This conductor takes the current from a capacitor's terminal plate to a vertical busbar: 130 A rms at 13.56 MHz.

Origin: the capacitor's axis, at the terminal plate's top face; x points to the busbar. Three M4 screws come up through the plate at x = 41.5 mm, y = -15, 0 and 15 mm, and stand 4.3 mm above it. The plate is 60 mm wide and ends at x = 48 mm.

The busbar's face is at x = 63 mm. Two M4 screws come through it toward the axis, at y = ±11 mm and 23 mm up. Neither place leaves room to hold a loose nut.

A ring of 33 mm radius, 10 mm high, stands round the axis. Stay between ring and busbar, and below 40 mm. Air is clean and dry, the surface up to 125 °C. We need 1,000 a year, and cheaply.

At 13.56 MHz the current runs in the outer 0.018 mm or so of copper, so width counts and thickness does not. The strap is 50 wide and 1.5 thick, enough to be stiff, in ETP copper with silver plating for low surface and contact resistance.

It is a simple L. The foot starts at x = 35.5, which is 2.5 outside the ring, and the upright's outer face is at x = 63. It is 32 high. The bend's inner radius is 1.5, one thickness.

Loose nuts are ruled out, and 1.5 mm of sheet holds only two turns of M4. The punch therefore draws a collar 1.2 high at each hole, and the thread is 2.7 long. All five collars are on the inside of the L, so they are formed from one side of the flat sheet and both contact faces stay flat.

Punching, tapping and one bend need no special tool for the outline, which suits the number. Corners are rounded to 2 mm.

CAD program (FreeCAD, mm):

```python
"""Strap. Here x = 0 is the foot's end nearest the capacitor's axis, which is x = 35.5 in the brief."""

import math

import FreeCAD as App
import Part
from FreeCAD import Vector

STRAP_T, STRAP_W, STRAP_X, STRAP_L, STRAP_H, STRAP_BEND, STRAP_CORNER = 1.5, 50, 35.5, 27.5, 32, 1.5, 2
STRAP_SCREW_X, STRAP_SCREW_PITCH, STRAP_TAP_H, STRAP_TAP_PITCH, BURR_H = 41.5, 15, 23, 22, 1.2
TAB_HOLES = [Vector(STRAP_SCREW_X, k * STRAP_SCREW_PITCH, 0) for k in (-1, 0, 1)]


def side_point(x, z):
    return Vector(x, -STRAP_W / 2, z)


def bend(radius):
    """Quarter arc about the bend's centre, from the foot to the upright."""
    x, z = STRAP_L - STRAP_T - STRAP_BEND, STRAP_T + STRAP_BEND
    d = radius * math.sqrt(0.5)
    return Part.Arc(side_point(x, z - radius), side_point(x + d, z - d), side_point(x + radius, z)).toShape()


outer = bend(STRAP_BEND + STRAP_T)
inner = bend(STRAP_BEND)
bend_x, bend_z = STRAP_L - STRAP_T - STRAP_BEND, STRAP_T + STRAP_BEND
side = Part.Wire([
    Part.makeLine(side_point(0, 0), side_point(bend_x, 0)),
    outer,
    Part.makeLine(side_point(STRAP_L, bend_z), side_point(STRAP_L, STRAP_H)),
    Part.makeLine(side_point(STRAP_L, STRAP_H), side_point(STRAP_L - STRAP_T, STRAP_H)),
    Part.makeLine(side_point(STRAP_L - STRAP_T, STRAP_H), side_point(STRAP_L - STRAP_T, bend_z)),
    inner,
    Part.makeLine(side_point(bend_x, STRAP_T), side_point(0, STRAP_T)),
    Part.makeLine(side_point(0, STRAP_T), side_point(0, 0)),
])
strap = Part.Face(side).extrude(Vector(0, STRAP_W, 0))

# the corners at the free ends are the only edges as long as the sheet is thick
corners = [e for e in strap.Edges if abs(e.Length - STRAP_T) < 1e-5]
strap = strap.makeFillet(STRAP_CORNER, corners)

foot = [(hole + Vector(-STRAP_X, 0, STRAP_T), Vector(0, 0, 1)) for hole in TAB_HOLES]
upright = [(Vector(STRAP_L - STRAP_T, k * STRAP_TAP_PITCH / 2, STRAP_TAP_H), Vector(-1, 0, 0)) for k in (-1, 1)]
# drawn collars, tapped M4
collars = [Part.makeCylinder((4 + STRAP_T) / 2, BURR_H, p, d) for p, d in foot + upright]
holes = [Part.makeCylinder(4 / 2, STRAP_T + BURR_H, p - d * STRAP_T, d) for p, d in foot + upright]
strap = strap.fuse(collars).cut(holes).removeSplitter()

result = strap
Part.show(result)
```
